Two actuators work on one sliding frame, and this shaft links both to it. Datum: the frame's middle plane, along the shaft, in mm.
1. The frame's sides are 4 mm plates with outer faces at ±70 and holes of 16.1.
2. The first actuator's tail, 28 wide with a 16 mm bore, sits at 0.
3. The second's rod eye, 12 wide with a 10 mm bore, sits at +110.
4. Each is rated at 2,000 N but pushes or pulls with up to 2,600 N at its peak, across the shaft, in opposite directions at worst.
5. Fixed walls stand at -80 and +130.
6. The shaft must stay in place along its axis, and the second actuator must come off without moving it.
7. Damp. 120 a year.

The worst case is both actuators pulling against each other. The middle load gives 2,600 × 136 / 4 = 88 N m, and half of the overhang's 109 N m adds to it. On 16 mm diameter 143 N m is 356 MPa. Mild steel would yield, so the shaft is 42CrMo4 bright bar, zinc-plated.

The bar's own surface serves as the bearing, and only the ends are turned. One end steps down to 9.95 mm for the small eye, from 103.7 mm on. At that shoulder the bending is only 16.4 N m, or 169 MPa.

Two clip grooves straddle the frame's side at -70 and fix the shaft along its axis. A third, beyond the eye, holds the second actuator alone, which one clip then frees. It does not come off between the walls, though: the eye must slide 16.3 mm outwards and has only 14, so the frame has to be lowered out first, with the shaft and both actuators in it. That misses need 6. To meet it, the tip must end at 116.3 and be tapped M5, with a hexagon screw M5 × 8 and a 15 mm washer in place of the third clip. The eye is then free after 12.3 mm, and the screw, 11.5 mm long with its head, comes out in the 13.7 mm before the wall. As drawn, the shaft is 195 mm long and ends 5 mm short of the wall on one side and about 10 mm on the other.

The part in CadQuery (millimetres):

```python
"""Cross shaft."""

import cadquery as cq

CLIPS = {8: (16, 1), 12: (23, 1.3)}  # DIN 6799: groove, outside, thickness
LANE = 345
PADDLE_T = 4
CARRIAGE_HALF = 70
SHAFT_D = 16
EYE_D = 10
ROD_W = 12
TRAVEL_Y = 455


def groove(clip, z):
    """The groove for an E-clip that starts at z."""
    return cq.Workplane("XY", origin=(0, 0, z)).circle(20).circle(clip / 2).extrude(CLIPS[clip][1] + 0.05)


SHAFT_CLIPS = [-CARRIAGE_HALF - 1.55, PADDLE_T - CARRIAGE_HALF + 0.2]
EYE_CLIP = TRAVEL_Y - LANE + ROD_W / 2 + 0.3

start, shoulder, end, r, tip = -CARRIAGE_HALF - 5, TRAVEL_Y - LANE - ROD_W / 2 - 0.3, EYE_CLIP + 4, SHAFT_D / 2, (EYE_D - 0.05) / 2
part = (
    cq.Workplane("XZ")
    .polyline([(0, start), (r - 0.7, start), (r, start + 0.7), (r, shoulder - 0.7), (r - 0.7, shoulder), (tip, shoulder), (tip, end - 0.7), (tip - 0.7, end), (0, end)])
    .close()
    .revolve(360, (0, 0, 0), (0, 1, 0))
)
for z in SHAFT_CLIPS:
    part = part.cut(groove(12, z))
part = part.cut(groove(8, EYE_CLIP))

result = part
```
